In a 96-channel pipetting head, one moving plate drives all pistons. It is pulled by a lead nut and guided by four linear bearings.

Datum: centre of its underside; z up.

- Piston plate below, 109 x 88 mm: M3 threads at x = ±36, y = ±39.5. Between the two lies a soft pad over 96 piston heads, pushing up with 8 N on each.
- Lead nut: 10 mm body at the centre, flange on top, four M3 screws on a 16 mm circle, on the x and y axes.
- Linear bearings: 15 mm bodies at x = ±62.5, y = ±27, flanges on top, M3 screws 12 mm before and behind each axis. Their shafts are fixed elsewhere, so nut and bearings must not fight each other.
- Position flag: a pin 3 mm in diameter and 26 mm long at x = 36, y = -18, top at z = 31.
- Room: x = ±74, y = -47 to 70.

The nut pushes with up to 500 N. Quantity: 300 a year.

The plate has to stay flat, or some piston heads would lose their clamping. The pad pushes with 96 x 8 = 768 N between screw rows 79 mm apart. Treated as a 109 mm wide beam, 14 mm of aluminium bows by about 0.003 mm, very little against the pad's 0.4 mm squeeze.

I mill it from 6061-T6, 146 x 88 mm, which leaves 1 mm at each end.

Only the nut locates the plate, in a 10.04 mm bore. The bearing bores are 15.2 mm, so each bearing can settle on its shaft before its screws are tightened. Close bores would make five axes compete.

The screws to the piston plate have sunk heads. The flag pin is pressed 9 mm deep into a 2.98 mm seat, which puts its top at 14 - 9 + 26 = 31 mm.

The part in CadQuery (millimetres):

```python
"""Drive plate."""

import cadquery as cq

SIDES = (-1, 1)
CLEARANCE = {2.5: 2.7, 3: 3.4, 4: 4.5, 5: 5.5, 6: 6.6}
COUNTERBORE = {2.5: 5, 3: 6.5, 4: 8, 5: 10, 6: 11}


def pairs(x, *others):
    return [(side * x, other) for side in SIDES for other in others]


def corners(x, y):
    return pairs(x, -y, y)


def sink(d):
    return d + 0.5


DOSE_NUT = {"d": 6, "body": 10, "length": 15, "flange": 22, "thick": 3.5, "circle": 16}  # Tr6x1
PILOT_PLAY = 0.04
BLOCK_W = 88
PUMP_SCREWS = corners(36, 39.5)
DRIVE_L = 146
DRIVE_T = 14
SHAFTS = corners(62.5, 27)
BUSHING_D = 15
BUSHING_HOLES = [(0, -12), (0, 12)]
BUSHING_BORE = BUSHING_D + 0.2
BUSHING_SCREWS = [(x + dx, y + dy) for x, y in SHAFTS for dx, dy in BUSHING_HOLES]
DOSE_FLAG = (36, -18)
FLAG_SEAT = 2.98
DOSE_FLAG_DEPTH = 9


def bolt_circle(nut, y=0):
    r = nut["circle"] / 2
    return [(r, y), (0, y + r), (-r, y), (0, y - r)]


def reamed(body, points, d, depth):
    """Blind seats, drilled 1 deeper."""
    body = body.pushPoints(points).hole(d, depth)
    return body.pushPoints(points).hole(round(d - 0.2, 1), depth + 1)


plate = (
    cq.Workplane("XY")
    .box(DRIVE_L, BLOCK_W, DRIVE_T, centered=(True, True, False))
    .edges("|Z")
    .fillet(6)
    .faces(">Z")
    .workplane(origin=(0, 0, 0))
    .pushPoints(SHAFTS)
    .hole(BUSHING_BORE)
    .pushPoints([(0, 0)])
    .hole(DOSE_NUT["body"] + PILOT_PLAY)
    .pushPoints(bolt_circle(DOSE_NUT) + BUSHING_SCREWS)
    .hole(3)
)
plate = reamed(plate, [DOSE_FLAG], FLAG_SEAT, DOSE_FLAG_DEPTH)
plate = plate.pushPoints(PUMP_SCREWS).cboreHole(CLEARANCE[3], COUNTERBORE[3], sink(3))

result = plate
```
